Two of these sit on one cross shaft, and each drives one conveyor chain of a pallet car's deck; the two must push in step. The chain is ISO 606 10B-2: pitch 15.875 mm, rollers 10.16 mm, inner width 9.65 mm, rows 16.59 mm apart. The shaft is 35 mm with a 10 x 8 x 28 mm parallel key, turns at 36 rpm, and must move the chain at 12 m/min in both directions. Each takes 92 N m at rated load, and must stay put along the shaft between side plates 50 mm apart. It runs lightly oiled in a dusty hall. Yearly need: 120.

At 36 rpm, 12 m/min means 333 mm of chain a turn, and 333 / 15.875 gives 21 teeth.

The body is turned from C45: two tooth rows 9 wide, which enter the chain's 9.65, with tapered tips to lead it on. Between the rows the waist is 88.5 across, under the 89.2 that ISO 606 allows, so the chain's plates don't ride on it. There is no hub. At 25.6 wide, the piece stands well clear of both side plates.

The teeth are then milled, with one gap on the keyway's centre line. Two sprockets keyed to the same side of a shaft are therefore in phase without setting.

The broached keyway carries 92 N m as 5.3 kN over 18 x 3 mm, as the key stands 3 mm out of the shaft, or 97 MPa. An M6 set screw, tapped through the 7.6 mm waist, presses on the key and holds the sprocket in place along the shaft.

CAD program (build123d, mm):

```python
"""Drive sprocket."""

import math
from build123d import *

KEYS = {"wheel": (10, 8, 40), "coupling": (12, 8, 40), "gearbox": (12, 8, 80), "sprocket": (10, 8, 28), "stage": (10, 8, 40)}  # DIN 6885 A
KEY_RISE = 3.3
PITCH = 15.875
CHAIN_ROLLER = 10.16
CHAIN_ROWS = 16.59
DRIVE_TEETH = 21
TIP_D = {15: 83, 19: 103.5, 21: 113.5}
TOOTH_W, TOOTH_TAPER, TAPER_H, ROW_RELIEF = 9, 1.5, 5, 25  # shrouds of 58, 78.5 and 88.5, where ISO 606 allows 58.6, 79 and 89.2
SPROCKET_W = CHAIN_ROWS + TOOTH_W
SHAFT_D = 35
LEAD_IN = 0.5


def pitch_radius(teeth):
    return PITCH / 2 / math.sin(math.pi / teeth)


def half_section(points):
    """What a turned piece is revolved from: (diameter, z)."""
    with BuildSketch(Plane.XZ, mode=Mode.PRIVATE) as section:
        Polygon(*[(d / 2, z) for d, z in points], align=None)
    return section.sketch


def chamfered(d, half, edge):
    """A round face from +half to -half with both its edges broken; edge is negative in a bore."""
    return [(d - 2 * edge, half), (d, half - abs(edge)), (d, abs(edge) - half), (d - 2 * edge, -half)]


def keyed_bore(bore, key):
    with BuildSketch(mode=Mode.PRIVATE) as hole:
        Circle(bore / 2)
        Rectangle(bore / 2 + KEY_RISE, key, align=(Align.MIN, Align.CENTER))
    return hole.sketch


def tooth_gap(teeth):
    """ISO 606 tooth gap about +x: radii of seat and flank, the seat's end, the flank's centre, and the tip."""
    seat, flank, pitch = 0.505 * CHAIN_ROLLER, 0.12 * CHAIN_ROLLER * (teeth + 2), pitch_radius(teeth)
    way = Vector(-1, 0).rotate(Axis.Z, 45 / teeth - 70)
    end, centre, rim = Vector(pitch, 0) + way * seat, Vector(pitch, 0) + way * (seat + flank), TIP_D[teeth] / 2 + 0.3
    turn = math.atan2(centre.Y, centre.X) - math.acos((centre.length**2 + rim**2 - flank**2) / (2 * centre.length * rim))
    return seat, flank, end, centre, Vector(rim * math.cos(turn), rim * math.sin(turn))


def tooth_gaps(teeth):
    seat, flank, end, _, tip = tooth_gap(teeth)
    with BuildSketch(mode=Mode.PRIVATE) as gap:
        with BuildLine():
            ThreePointArc(end, (pitch_radius(teeth) - seat, 0), (end.X, -end.Y))
            RadiusArc(tip, end, flank)
            RadiusArc((end.X, -end.Y), (tip.X, -tip.Y), flank)
            Polyline(tip, (tip.X + 2, tip.Y), (tip.X + 2, -tip.Y), (tip.X, -tip.Y))
        make_face()
    with BuildSketch(mode=Mode.PRIVATE) as gaps:
        with PolarLocations(0, teeth):
            add(gap.sketch)
    return gaps.sketch


def tooth_row(teeth, z):
    tip, root = TIP_D[teeth], TIP_D[teeth] - 2 * TAPER_H
    return [(root, z - TOOTH_W / 2), (tip, z - TOOTH_W / 2 + TOOTH_TAPER), (tip, z + TOOTH_W / 2 - TOOTH_TAPER), (root, z + TOOTH_W / 2)]


def duplex_rim(teeth):
    waist, half = TIP_D[teeth] - ROW_RELIEF, (CHAIN_ROWS - TOOTH_W) / 2
    return [*tooth_row(teeth, -CHAIN_ROWS / 2), (waist, -half), (waist, half), *tooth_row(teeth, CHAIN_ROWS / 2)]


DRIVE_BORE = chamfered(SHAFT_D, SPROCKET_W / 2, -LEAD_IN)

with BuildPart() as sprocket:
    revolve(half_section(DRIVE_BORE + duplex_rim(DRIVE_TEETH)), Axis.Z)
    extrude(tooth_gaps(DRIVE_TEETH), amount=SPROCKET_W, both=True, mode=Mode.SUBTRACT)
    extrude(keyed_bore(SHAFT_D, KEYS["sprocket"][0]), amount=SPROCKET_W, both=True, mode=Mode.SUBTRACT)
    with Locations(Plane.YZ.offset(TIP_D[DRIVE_TEETH] / 2)):
        Hole(6 / 2, TIP_D[DRIVE_TEETH] / 2)  # M6, onto the key

result = sprocket.part
```
